Design the face to which tools are bolted on a welding robot's last axis. Depths run forward from the reducer's output face.

- The reducer's output is 87 mm across with an O-ring in its rim, 2.75 mm behind the face. It has eight M4 threads on a 77 mm circle.
- An oil seal in the housing surrounds a 95 mm diameter from depth −4 to 4, and its lip runs at about −1.5. The housing ends at depth 11, and tools must clear it.
- Hoses up to 45 mm thick pass through the middle. Tools centre on a 50 mm spigot, 5 mm long, and need six M4 on a 60 mm circle and a 5 mm pin on that circle.
- A zero-point probe looks radially at the rim, at depth 6, opposite the tool's pin.

It carries 8 kg, with 69 N m of peak torque about its axis. Oil behind it, spatter in front. 400 a year.

One ring has to be seal track, oil cover and tool seat, all on one axis, so it is turned. C45 steel gives the lip seal a harder track than aluminium would, and holds small threads well.

The outside is 95 mm all along. A recess of 87 mm, 5.5 mm deep, slips over the reducer's output and closes on its O-ring. The front face stands at depth 12, 1 mm proud of the housing. The 50 mm bore passes the hose and centres the tool.

The eight reducer screws sit in 7 mm deep counterbores, so the tool can lie flat over them, and 5 mm of steel stays under their heads. Each carries 69 / (8 × 0.0385) = 224 N from the torque. The tool's six threads lie inside that ring, with the pin midway between two of them. A drilled notch in the rim, opposite the pin, serves the probe. It is 5 mm wide and so begins at depth 3.5, 5 mm clear of the seal's lip.

The model, in CadQuery:

```python
"""Tool flange. z runs forward along its axis; the reducer's output face, depth 0, is z = 76."""

import math
import cadquery as cq

FLANGE = 88
LEAD = 0.6  # lead-in chamfer
JIG_POINT = 118
PITCH = {4: 0.7}
CLEAR = {4: 4.5}

# large-bore strain wave reducer size 32 30:1 with crossed-roller bearing
A6_GEAR_OUTPUT = 87
A6_GEAR_DROP = 20
A6_GEAR_OUT_CIRCLE = 77
A6_GEAR_OUT_SCREWS = 8
OUTPUT_RECESS = 5.5  # the flange reaches so far over the reducer's output and its O-ring
NOTCH = (5, 0.5)
PASSAGE = 50
A6_GEAR_X = 56
TOOL_FLANGE_D = 95
TOOL_CIRCLE = 60


def drilled(d, depth, drill_d, drill_depth, above=0.5, point=140):
    """The tool for a drilled hole that goes down from z = 0, with the drill's point beyond the depth."""
    r, drill_r = d / 2, drill_d / 2
    tip = drill_depth + drill_r / math.tan(math.radians(point / 2))
    profile = [(0, above), (0, -tip), (drill_r, -drill_depth)]
    if drill_d < d:
        profile += [(drill_r, -depth), (r, -depth)]
    profile.append((r, above))
    return cq.Workplane("XZ").polyline(profile).close().revolve(360, (0, 0, 0), (0, 1, 0))


A6_FACE = A6_GEAR_X + A6_GEAR_DROP
A6_GAUGE_X = 82
BACK = A6_FACE - OUTPUT_RECESS


def tool_flange_blank():
    outer, recess, passage = TOOL_FLANGE_D / 2, A6_GEAR_OUTPUT / 2, PASSAGE / 2
    return (
        cq.Workplane("XZ")
        .polyline([
            (outer - LEAD, BACK),
            (outer, BACK + LEAD),
            (outer, FLANGE - LEAD),
            (outer - LEAD, FLANGE),
            (passage + LEAD, FLANGE),
            (passage, FLANGE - LEAD),
            (passage, A6_FACE),
            (recess, A6_FACE),
            (recess, BACK + LEAD),
            (recess + LEAD, BACK),
        ])
        .close()
        .revolve(360, (0, 0, 0), (0, 1, 0))
    )


# reducer screws and their heads
flange = (
    tool_flange_blank()
    .faces(">Z")
    .workplane(origin=(0, 0, FLANGE))
    .polarArray(A6_GEAR_OUT_CIRCLE / 2, 22.5, 360, A6_GEAR_OUT_SCREWS)
    .cboreHole(CLEAR[4], 8, 7)
)

# tool screws
tapped = drilled(4, 8, 4 - PITCH[4], 8 + 2 * PITCH[4]).val()
tool_screws = (
    cq.Workplane("XY", origin=(0, 0, FLANGE))
    .polarArray(TOOL_CIRCLE / 2, 0, 360, 6)
    .eachpoint(lambda place: tapped.moved(place), useLocalCoordinates=True)
)

# tool pin
tool_pin = drilled(5, 8, 4.8, 9).translate((0, TOOL_CIRCLE / 2, FLANGE))

# mastering notch
notch = (
    drilled(*NOTCH, *NOTCH, point=JIG_POINT)
    .rotate((0, 0, 0), (1, 0, 0), 90)
    .translate((0, -TOOL_FLANGE_D / 2, A6_GAUGE_X))
)

result = flange.cut(tool_screws).cut(tool_pin).cut(notch)
```
